Close the back of a robot joint's motor and hold the rotor's rear bearing. z = 0 is the rim of the motor's aluminium carrier, 108 mm outside and 94 mm inside.

- **Bearing:** 6805 (25 × 37 × 7 mm), from z = -5 to 2. Its outer ring stands still. It must not be squeezed endwise.
- **Inside:** windings reach up to z = -3, between 29 and 45 mm from the axis. The magnets end at z = -7.
- **Outside:** four posts and a brake stand on this part at z = 4. Their M3 screws go on into the carrier, four on a 101 mm circle at 45°, 135° and so on, and two at x = ±7, y = 50. A clutch of 44 mm diameter turns from z = 6.
- **Leads:** three motor wires of 2.6 mm come out at the -y side, through a 10 mm notch in the carrier.

The bearing carries some 100 N. Dry and closed. 40 a year.

The bearing must run true to the windings, so seat and centring edge should come from one chucking: I turn the part from 6061-T6.

A step of 93.96 mm drops 2 mm into the carrier's 94 mm bore and centres it, 1 mm clear of the windings. The flange is 108 mm across and 4 mm thick, which puts posts and brake at their height and leaves 2 mm to the clutch.

In the middle, a hub with a 2.5 mm wall goes down to z = -5 round the bearing. Its seat is 0.012 mm under 37 mm, enough for a ring that stands still. A lip above keeps the bearing in but stays 0.2 mm off it, so the screws clamp the flange on the carrier and never the bearing.

Six 3.4 mm holes pass the screws. The 10 mm notch is open to the outside, so the leads can be laid in sideways.

The part in CadQuery (millimetres):

```python
"""Large end shield. The carrier's rim, z = 0 in the brief, is at z = 105 here."""

import cadquery as cq

CLEAR = {3: 3.4, 4: 4.5, 5: 5.5, 6: 6.6, 8: 9.0, 10: 11.0}  # ISO 273, medium
LEAD = 0.5  # lead-in chamfer
SLIP = 0.04
K7 = 0.012

# Bearing 6805
outside = 37
width = 7

OUTPUT_T = 7
SHIELD_T = 4
REAR_BEARING_TOP = 2
GUIDE_X = (-5.5, 4.5, 12.5)
NOTCH_W = 10

# Large size of joint
reducer_l = 44
stator_d = 94
stator_l = 40
posts = 4

back = OUTPUT_T + reducer_l  # the reducer's back face
floor = back + 2 + width
stator_z = floor + 2
end = stator_z + stator_l + 3  # the carrier's rim
carrier_d = stator_d + 14
post_r = stator_d / 2 + 3.5
rear_z = end + REAR_BEARING_TOP - width
pin_r = post_r - 9  # the brake pin's distance from the axis


def cut_notch(part, z0, z1):
    """Open to the outside, so that the leads fold up within the carrier's outline while it goes into its housing."""
    # The motor's leads come out on the -Y side
    notch = (
        cq.Workplane("XY", origin=(0, 0, z0))
        .center(0, -(stator_d / 2 + NOTCH_W))
        .slot2D(3 * NOTCH_W, NOTCH_W, 90)
        .extrude(z1 - z0)
    )
    return part.cut(notch)


def end_shield_blank():
    seat = (outside - K7) / 2
    pilot = (stator_d - SLIP) / 2
    top = end + REAR_BEARING_TOP + 0.2  # so that the shield's screws can't pinch the bearings
    face = end + SHIELD_T
    return (
        cq.Workplane("XZ")
        .polyline([
            (seat, rear_z + LEAD),
            (seat + LEAD, rear_z),
            (seat + 2.5, rear_z),
            (seat + 2.5, end - 2),
            (pilot - LEAD, end - 2),
            (pilot, end - 2 + LEAD),
            (pilot, end),
            (carrier_d / 2, end),
            (carrier_d / 2, face - LEAD),
            (carrier_d / 2 - LEAD, face),
            (seat - 1.5, face),
            (seat - 1.5, top),
            (seat, top),
        ])
        .close()
        .revolve(360, (0, 0), (0, 1))
    )


part = cut_notch(end_shield_blank(), end - 2, end + SHIELD_T)

top_plane = cq.Workplane("XY", origin=(0, 0, end + SHIELD_T))
brake_y = pin_r + sum(GUIDE_X[1:]) / 2

result = (
    part
    # post screws
    .copyWorkplane(top_plane)
    .polarArray(post_r, 180 / posts, 360, posts)
    .hole(CLEAR[3], SHIELD_T)
    # brake screws
    .copyWorkplane(top_plane)
    .pushPoints([(-7, brake_y), (7, brake_y)])
    .hole(CLEAR[3], SHIELD_T)
)
```
